The top drawer of our sideboard needs a front that also carries the cabinet's one decoration: a fine, regular upright texture under green paint, with faint wood grain. 2,000 a year.

Work from the middle of its back face. Neighbours stand at ±224.5 mm to the sides and 105 mm above; the handle of the drawer below reaches up to -103 mm.

The drawer box sits off-centre. Its 12 mm sides are centred at -205.5 and 184 mm, each held by cam bolts at heights ±40 that take 5 mm holes and have 11 mm of thread. A 4 mm drawer bottom, its underside at -68.4, enters the front by 5.5 mm.

The handle hooks over the top edge, 2 mm thick there, with two 3.5 x 15 screws from behind at ±32 mm, 12 mm below the edge. Contents weigh up to 10 kg.

Pine-veneered MDF, 18 mm thick, takes crisp grooves and still shows grain under thin paint. The front is 442 x 200 mm. That leaves 3.5 mm at each side and 5 mm above, of which the handle uses 2 mm.

The texture is 21 V-grooves, 2.5 mm wide and 1.25 mm deep, spaced 20.1 mm apart and the same distance from each end. They run out at the top and bottom edges, so the cutter passes straight through and leaves no stopped ends.

On the back, four bolt holes 13 mm deep follow the off-centre box and leave over 4 mm of board. A groove 4.8 mm wide and 6 mm deep holds the drawer bottom's front edge.

The router bores and grooves the back, rounds the edges to 1.5 mm and changes to a V-cutter for the face. Sealer goes on before paint, because cut MDF soaks it up.

The model, in FreeCAD:

```python
"""Grooved front."""

import FreeCAD as App
import Part
from FreeCAD import Vector

WIDTH, BOARD = 1400, 18
OVERHANG = 4
GROOVE_W = 4.8
GROOVE_DEEP = 6
DOOR_W = 450
FRONT_H = 200
FRONT_R = 1.5
GAP = 3.5
FLUTES, FLUTE_W = 21, 2.5
PULL_PITCH = 64
PULL_DROP = 12
BOX_T = 12
BOX_FLOOR_Z = -66
BOX_FIX_Z = 40
SLIDE_T = 13  # the slide takes 12.7 to 13.5 of room
FACE_BORE = 13
BOLT_PILOT = 5
PULL_PILOT = 2.5
INNER_X = WIDTH / 2 - OVERHANG - BOARD
FRONT_W = 2 * INNER_X - 2 * DOOR_W - 4 * GAP
FLUTE_PITCH = FRONT_W / (FLUTES + 1)
FRONT_X = -INNER_X + GAP + FRONT_W / 2
WIDE_BAY = 2 * DOOR_W + 3 * GAP
NARROW_BAY = 2 * INNER_X - WIDE_BAY - BOARD
NARROW_X = NARROW_BAY / 2 - INNER_X
BOX_W = NARROW_BAY - 2 * SLIDE_T
BOX_SIDE_X = (BOX_W - BOX_T) / 2
BOTH = (-1, 1)


def front_panel(width, height, pull_x):
    """Door or drawer front; the origin is the middle of its back."""
    pulls = [
        Part.makeCylinder(
            PULL_PILOT / 2,
            FACE_BORE + 1,
            Vector(pull_x + s * PULL_PITCH / 2, 0, height / 2 - PULL_DROP),
            Vector(0, -1, 0),
        )
        for s in BOTH
    ]
    panel = Part.makeBox(width, BOARD, height, Vector(-width / 2, -BOARD, -height / 2))
    return panel.makeFillet(FRONT_R, panel.Edges).cut(pulls)


def make_plain_front():
    box_x = NARROW_X - FRONT_X
    r = GROOVE_W / 2
    left, right = box_x - BOX_SIDE_X, box_x + BOX_SIDE_X
    low, high = BOX_FLOOR_Z - r, BOX_FLOOR_Z + r
    outline = Part.Wire([
        Part.LineSegment(Vector(left, 0, low), Vector(right, 0, low)).toShape(),
        Part.Arc(
            Vector(right, 0, low), Vector(right + r, 0, BOX_FLOOR_Z), Vector(right, 0, high)
        ).toShape(),
        Part.LineSegment(Vector(right, 0, high), Vector(left, 0, high)).toShape(),
        Part.Arc(
            Vector(left, 0, high), Vector(left - r, 0, BOX_FLOOR_Z), Vector(left, 0, low)
        ).toShape(),
    ])
    groove = Part.Face(outline).extrude(Vector(0, -GROOVE_DEEP, 0))
    bolts = [
        Part.makeCylinder(
            BOLT_PILOT / 2,
            FACE_BORE,
            Vector(box_x + s * BOX_SIDE_X, 0, k * BOX_FIX_Z),
            Vector(0, -1, 0),
        )
        for s in BOTH
        for k in BOTH
    ]
    return front_panel(FRONT_W, FRONT_H, 0).cut(groove).cut(bolts)


flutes = []
for i in range(FLUTES):
    x = (i - (FLUTES - 1) / 2) * FLUTE_PITCH
    diamond = Part.makePolygon([
        Vector(x + FLUTE_W / 2, -BOARD, -FRONT_H / 2),
        Vector(x, -BOARD + FLUTE_W / 2, -FRONT_H / 2),
        Vector(x - FLUTE_W / 2, -BOARD, -FRONT_H / 2),
        Vector(x, -BOARD - FLUTE_W / 2, -FRONT_H / 2),
        Vector(x + FLUTE_W / 2, -BOARD, -FRONT_H / 2),
    ])
    flutes.append(Part.Face(diamond).extrude(Vector(0, 0, FRONT_H)))

result = make_plain_front().cut(flutes)
Part.show(result)
```
